A servo motor hangs under a slide's base and drives the screw above it by a belt. This part carries the motor and lets the belt be tensioned. 800 a year.

Datum: motor flange face, x towards the belt; y from the middle, heights from the base's underside.

- Base: M5 screws from above at x 6 and 17, y ±37; 6 mm pins at x 11.5, y ±20, standing 6 down.
- Motor adapter: x 0 to 11, 80 wide, from 44 below the motor's axis to 40 above. Four M6 threads at ±34.5 across, ±20 up and down; one M4 thread below, at x 6.5.
- Motor axis: height −58, adjustable 3 each way, guided without tilt.
- Its 46.6 pulley passes through with the motor. The belt starts at x 23.5 and pulls up with 300 N.
- Belt guard: M4 threads wanted at x 16.5, y ±44, heights −52 and −96.
- Room: y ±48, down to −114.

Tensioning needs a straight slide, so the plate has a pocket that guides the adapter's sides with 0.2 mm of play in all. The pocket is 6 mm taller than the adapter, 3 each way.

The plate is 21 thick. The pocket takes 10 and leaves an 11 mm wall for the clamp bolts. The adapter stands 1 mm proud, which keeps the motor's flange off the plate. The front face ends 1.5 mm before the belt.

Four upright slots let the clamp bolts move with the motor. A 52 mm hole, stretched by the same 6 mm, passes the pulley. Below the pocket a 5 mm rim bears the head of the M4 tension screw.

The 15 mm above the pocket holds the M5 threads and the pins' hole and slot. Pocket floor and top seat are milled in one set-up from 6061-T6, so the shafts stay parallel. The 88 mm width leaves room for a guard.

The model, in build123d:

```python
"""Motor plate. Hangs under the base; its pocket, open to x = 0, guides the adapter, and its lower rim bears the tension screw.

The solid's x = 0 is the plate's rear face, 1 mm from the motor's flange face towards the belt; the constants count x from the slide's middle.
"""

import math
from build123d import *

AXIS_Z = 42  # the ball screw
PITCH = {3: 0.5, 4: 0.7, 5: 0.8, 6: 1, 8: 1.25}
CORE = {3: 2.5, 4: 3.3, 5: 4.2, 6: 5, 8: 6.8}
CLEAR = {3: 3.4, 4: 4.5, 5: 5.5, 6: 6.6, 8: 9}
DRILL_PAST = 3  # pitches of core hole under a blind thread
LEAD_IN = 0.5  # chamfer of bores, spigots and dowel holes
EDGE = 0.3  # broken edges and the mouths of threads
DOWEL_D = 6
DOWEL_SLOT_L, DOWEL_SLOT_DEEP = 8, 8  # the second dowel of each pair lies in a slot, so that their distance may stray
POCKET_R = 6.5  # corners of milled pockets
BELT_PITCH = 5
BELT_TEETH = 70
TEETH = 30
CENTRES = (BELT_TEETH - TEETH) * BELT_PITCH / 2
MOTOR_X, MOTOR_Z = 321, AXIS_Z - CENTRES  # the middle of its flange face
MOTOR_W = 80
ADAPTER_T = 11
ADAPTER_LOW = -44
PULLEY_HOLE = 52
CLAMP_BOLTS = [(a * 34.5, b * 20) for a in (-1, 1) for b in (-1, 1)]  # y, z
TAKE_UP = 3  # the motor slides so far up to slacken the belt, and down to tension it
DRAW_X = MOTOR_X + 6.5
PLATE_X, PLATE_T, PLATE_Y, PLATE_RIM = MOTOR_X + 1, 21, 44, 5
PLATE_POCKET = MOTOR_X + ADAPTER_T - PLATE_X
ADAPTER_PLAY = 0.2
PLATE_LOW = MOTOR_Z + ADAPTER_LOW - TAKE_UP - PLATE_RIM
PLATE_SCREWS = [(PLATE_X + (PLATE_T + a * 11) / 2, b * 37) for b in (-1, 1) for a in (-1, 1)]
PLATE_DOWELS = [(PLATE_X + PLATE_T / 2, s * 20) for s in (-1, 1)]
PLATE_THREAD, PLATE_DOWEL_IN = 10, 6
GUARD_SCREW_X = PLATE_X + (PLATE_POCKET + PLATE_T) / 2
GUARD_SCREWS = [(s * PLATE_Y, z) for s in (-1, 1) for z in (-52, -96)]  # y, z; below the user's 40 beams, so that the guard comes off a mounted axis
SHEET_THREAD = 8
UP = (Align.CENTER, Align.CENTER, Align.MIN)


def outline(corners):
    """A face through corners (u, v) or (u, v, radius)."""
    with BuildSketch() as face:
        Polygon(*[c[:2] for c in corners], align=None)
        for radius in sorted({c[2] for c in corners if len(c) > 2}):
            spots = [c[:2] for c in corners if c[2:] == (radius,)]
            fillet([v for v in face.vertices() if any(math.dist((v.X, v.Y), p) < 1e-6 for p in spots)], radius)
    return face.sketch


def flipped(corners):
    return [(-c[0], *c[1:]) for c in reversed(corners)]


def both_sides(half):
    return half + flipped(half)


def turned(corners):
    """A solid of revolution about z through corners (r, z)."""
    with BuildPart() as solid:
        with BuildSketch(Plane.XZ):
            Polygon(*corners, align=None)
        revolve(axis=Axis.Z)
    return solid.part


def bore(d, depth, mouth=LEAD_IN):
    return turned([(0, 0), (0, -depth), (d / 2, -depth), (d / 2, -mouth), (d / 2 + mouth, 0)])


def dowel_slot(turn=0):
    """As wide as a dowel, H7, with its lead-in; it points at the other dowel of the pair"""
    with BuildPart() as slot:
        with BuildSketch():
            SlotOverall(DOWEL_SLOT_L + 2 * LEAD_IN, DOWEL_D + 2 * LEAD_IN, rotation=turn)
        extrude(amount=-LEAD_IN, taper=45)
        extrude(slot.faces().sort_by(Axis.Z)[0], amount=DOWEL_SLOT_DEEP - LEAD_IN)
    return slot.part


def tapped(d, depth):
    """A blind thread with its chamfer and the core hole under it."""
    drilled = depth + DRILL_PAST * PITCH[d]
    return turned([(0, 0), (0, -drilled), (CORE[d] / 2, -drilled), (CORE[d] / 2, -depth), (d / 2, -depth), (d / 2, -EDGE), (d / 2 + EDGE, 0)])


def facing(way, *points):
    """Places at the points, with their z axis along way."""
    return [Plane(p, x_dir=(0, 1, 0) if way[0] else (1, 0, 0), z_dir=way).location for p in points]


def cut(shape, way, points):
    """Sinks a hole shape into the part being built, at points on a face that looks along way."""
    with Locations(*facing(way, *points)):
        add(shape, mode=Mode.SUBTRACT)


PX = (1, 0, 0)
PY = (0, 1, 0)
NY = (0, -1, 0)
PZ = (0, 0, 1)


def motor_plate_outline():
    return both_sides([(PLATE_Y, PLATE_LOW, 3), (PLATE_Y, 0, 1)])


def plate_pocket_outline():
    side = (MOTOR_W + ADAPTER_PLAY) / 2
    return both_sides([(side, MOTOR_Z + ADAPTER_LOW - TAKE_UP, POCKET_R), (side, MOTOR_Z + MOTOR_W / 2 + TAKE_UP, POCKET_R)])


with BuildPart() as plate:
    with BuildSketch(Plane.YZ):
        add(outline(motor_plate_outline()))
        with Locations((0, MOTOR_Z)):
            SlotCenterToCenter(2 * TAKE_UP, PULLEY_HOLE, rotation=90, mode=Mode.SUBTRACT)
            with Locations(*CLAMP_BOLTS):
                SlotCenterToCenter(2 * TAKE_UP, CLEAR[6], rotation=90, mode=Mode.SUBTRACT)
    extrude(amount=PLATE_T, dir=PX)
    with BuildSketch(Plane.YZ):
        add(outline(plate_pocket_outline()))
    extrude(amount=PLATE_POCKET, dir=PX, mode=Mode.SUBTRACT)
    chamfer(plate.faces().sort_by(Axis.X)[0].inner_wires()[0].edges(), LEAD_IN)
    cut(tapped(5, PLATE_THREAD), PZ, [(x - PLATE_X, y, 0) for x, y in PLATE_SCREWS])
    dowels = [(x - PLATE_X, y, 0) for x, y in PLATE_DOWELS]
    cut(bore(DOWEL_D, PLATE_DOWEL_IN + 2), PZ, dowels[:1])  # H7
    cut(dowel_slot(90), PZ, dowels[1:])
    with Locations((DRAW_X - PLATE_X, 0, PLATE_LOW)):
        Cylinder(CLEAR[4] / 2, PLATE_RIM, align=UP, mode=Mode.SUBTRACT)
    for y, z in GUARD_SCREWS:
        cut(tapped(4, SHEET_THREAD), PY if y > 0 else NY, [(GUARD_SCREW_X - PLATE_X, y, z)])

result = plate.part
```
